A hot-running module of under 1 kg is lowered by hand into an ion source. Two pins must line it up before its delicate electric and gas connections meet.

Heights are from the top of the ring that carries the pins.
- Ring: 3 mm thick, with a reamed 4 mm hole right through for each pin.
- Module: an ear with a 5.5 mm hole, opened to 6.5 mm at its underside. Seated, that underside is at +0.5 mm.
- Catch the ear from 2.5 mm aside.
- From 10 mm above its seat downward, hold it within 0.5 mm of centre.
- Side push by hand: 20 N.
- Free height above the ring: 26 mm.
- Vacuum, up to 570 °C; the pin may not work loose.
- Quantity: 300 a year.

The funnel's radius is 3.25 mm, so catching from 2.5 mm aside leaves 0.75 mm for the tip's radius. The tip is therefore 1.5 mm across.

From there the pin widens to 5 mm over a 5 mm taper, about 19 degrees a side, so the ear slides inward. The straight part reaches +10.5 mm. With the ear 10 mm above its seat, the 5.5 mm hole begins at +11 mm, where the pin is 4.65 mm across and holds it within 0.43 mm. Lower down the play is 0.25 mm each side, so the module does not jam when slightly tilted. The whole pin stands 15.5 mm high.

The tail is 4.04 mm, pressed into the 4 mm hole over the ring's full 3 mm; a 0.3 mm chamfer starts it. The step to 5 mm is the stop. With 20 N at the tip, the tail sees 20 x 15.5 = 310 N·mm, or 48 MPa, which suits 304 stainless. It is turned from bright bar.

The part in OpenSCAD (millimetres):

```openscad
// Guide pin.

$fn = 96;

EDGE = 0.3;
RING_T = 3;
GUIDE_D = 5;
GUIDE_L = 15.5;
GUIDE_TAPER = 5;
GUIDE_TIP = 1.5;
GUIDE_TAIL = 4.04;

rotate_extrude()
    polygon([
        [0, -RING_T],
        [GUIDE_TAIL / 2 - EDGE, -RING_T],
        [GUIDE_TAIL / 2, -RING_T + EDGE],
        [GUIDE_TAIL / 2, 0],
        [GUIDE_D / 2, 0],
        [GUIDE_D / 2, GUIDE_L - GUIDE_TAPER],
        [GUIDE_TIP / 2, GUIDE_L],
        [0, GUIDE_L]
    ]);
```
